- Takes a motor's torque to the cam of a strain wave gear, and lets a 10.6 mm tube run through it without touching.
- Stations in mm along the axis:
  - cam: 14 mm bore, filled by a seal up to 0.7, rear face at 2.7; four M2 screws come through it on a 19.5 circle and reach station 5
  - fixed ring behind the cam: front face at 6, bore 22
  - front ball bearing: 15 mm bore, 9.5 to 14.5; needs a shoulder in front
  - spacer: 15.04 mm bore, 14.5 to 19.5
  - rotor hub: 13.5 mm bore, 19.5 to 27.9, pressed on from the rear
  - nut: M13.5 × 0.5, 29 to 33, tightened to 3 N m
- The cam must run true to the bearing within about 0.01 mm.
- 0.35 N m at worst, 3,000 rpm, 50 N of thrust either way.
- Grease in front, dry behind.
- 1,000 a year.

The tube inside and the nut outside leave little metal. With an 11.2 mm bore, the tube has 0.3 mm of air, and the wall under the thread's root is 0.84 mm. The nut pulls with about 3/(0.2 × 0.0135) = 1.1 kN on 32 mm² there, or 35 MPa. In 42CrMo4 that is easy, and steel keeps the bearing's fit when warm.

A 14.01 mm pilot sits 0.01 tight in the cam and centres it. The flange behind is 23.5 mm across and 2.5 thick, tapped right through for the M2 screws, and stays 0.8 mm clear of the fixed ring.

A 16.6 mm collar backs the bearing, whose seat is 15.01 mm. Then the shaft steps down to 13.53 mm, 0.03 tight in the hub. The thread is no larger than the hub's bore, so the hub slides over it before the press begins.

It is turned, drilled and tapped, then nickel plated with the fits masked.

The part in OpenSCAD (millimetres):

```openscad
// Motor shaft.

$fn = 96;

M2 = 2;
EDGE = -0.2;  // in an outline, a negative corner is a chamfer and a positive one a radius
LEAD_IN = -0.3;
ROOT = 0.2;
TIGHT = 0.01;  // interference of the pilot in the cam, and of the seat in the front bearing
TUBE_SEAL_D = 14;
TEETH_END = 2.7;
CAM_PCD = 19.5;
CAM_SCREWS = 4;
FRONT_BEARING = [15, 24, 5, 2.4, 15];  // 6802
FRONT_BEARING_Z = 9.5;
SHAFT_D = 13.5;
SHAFT_BORE = 11.2;
SHAFT_Z = 0.8;
SHAFT_FLANGE_D = 23.5;
SHAFT_FLANGE_END = 5.2;
COLLAR_D = 16.6;
JOURNAL_END = 19;
SHAFT_SEAT_END = 27.6;
SHAFT_THREAD_D = 13.5;
SHAFT_END = 33.2;
HUB_PRESS = 0.03;  // holds 5 N m at 100 C

eps = 0.01;

function point(p) = [p[0] / 2, p[1]];
function unit(v) = v / norm(v);

// The points of a square corner at p, with u and v the directions to its neighbours.
function corner_points(p, u, v, corner) =
    corner < 0
        ? [p - corner * u, p - corner * v]
        : [for (a = [0 : 15 : 90]) p + corner * (u * (1 - sin(a)) + v * (1 - cos(a)))];

// The half section of a round piece, from corners [diameter, z] or [diameter, z, corner].
module half_section(outline) {
    n = len(outline);
    polygon([
        for (i = [0 : n - 1])
            let (
                p = point(outline[i]),
                u = unit(point(outline[(i + n - 1) % n]) - p),
                v = unit(point(outline[(i + 1) % n]) - p)
            )
            each len(outline[i]) == 3 ? corner_points(p, u, v, outline[i][2]) : [p]
    ]);
}

module bolt_circle(pcd, count, start = 0) {
    for (k = [0 : count - 1])
        rotate([0, 0, start + 360 * k / count])
            translate([pcd / 2, 0, 0])
                children();
}

SHAFT_TURNED = [
    [SHAFT_BORE, SHAFT_Z, LEAD_IN],
    [TUBE_SEAL_D + TIGHT, SHAFT_Z, EDGE],
    [TUBE_SEAL_D + TIGHT, TEETH_END, ROOT],
    [SHAFT_FLANGE_D, TEETH_END, EDGE],
    [SHAFT_FLANGE_D, SHAFT_FLANGE_END, EDGE],
    [COLLAR_D, SHAFT_FLANGE_END],
    [COLLAR_D, FRONT_BEARING_Z],
    [FRONT_BEARING[0] + TIGHT, FRONT_BEARING_Z, ROOT],
    [FRONT_BEARING[0] + TIGHT, JOURNAL_END, LEAD_IN],
    [SHAFT_D + HUB_PRESS, JOURNAL_END, ROOT],
    [SHAFT_D + HUB_PRESS, SHAFT_SEAT_END + LEAD_IN],
    [SHAFT_THREAD_D, SHAFT_SEAT_END],
    [SHAFT_THREAD_D, SHAFT_END, LEAD_IN],
    [SHAFT_BORE, SHAFT_END, EDGE]
];

module shaft() {
    difference() {
        rotate_extrude() half_section(SHAFT_TURNED);
        translate([0, 0, TEETH_END - eps])
            bolt_circle(CAM_PCD, CAM_SCREWS)
                cylinder(d = M2, h = SHAFT_FLANGE_END - TEETH_END + 2 * eps);
    }
}

shaft();
```
